- Closes the round opening, Ø184, in the underside of a robot arm's base. Fitters take it off to reach the motor and wiring.
- Datum: the base's sealing face, which lies 5.5 mm above the stand in a Ø213 recess.
- Fastened by six M4 threads on Ø197, one every 60°.
- A rubber ring lies between; squeezed, it is 0.8 mm thick.
- The M4 button heads are 2.2 mm high and mustn't touch the stand.
- Coolant and swarf collect round the foot.
- No load but the rubber's squeeze.
- The base holds 200 V wiring, and the rubber insulates the lid. Its screws must earth it; their threads in the base are free of paint.
- 300 a year.

Height decides the thickness. Of the 5.5 mm above the stand, the rubber takes 0.8 and the screw heads 2.2. A 2 mm sheet leaves 0.5 mm free; at 3 mm the heads would foul the stand.

I cut a plain Ø210 disc from 5052 aluminium by laser, which needs no tool at this volume, then deburr and paint it. On the outer face a 9 mm round at each screw hole is masked and stays bare, so that the screw heads earth the lid. The disc has 1.5 mm of play all round in its recess, so the screws place it. Six 4.5 mm holes leave 4.25 mm of sheet to the edge.

The part in CadQuery (millimetres):

```python
"""Base lid. z = 0 is its face on the rubber, 0.8 mm below the base's sealing face; z points down, to the stand."""

import cadquery as cq

CLEAR = {3: 3.4, 4: 4.5, 5: 5.5, 6: 6.6, 8: 9, 10: 11}

BASE_LID_R = 105
LID_T = 2

result = (
    cq.Workplane("XY")
    .circle(BASE_LID_R)
    .extrude(LID_T)
    .faces(">Z")
    .workplane(origin=(0, 0, LID_T))
    .polarArray(98.5, 0, 360, 6)
    .hole(CLEAR[4])
)
```
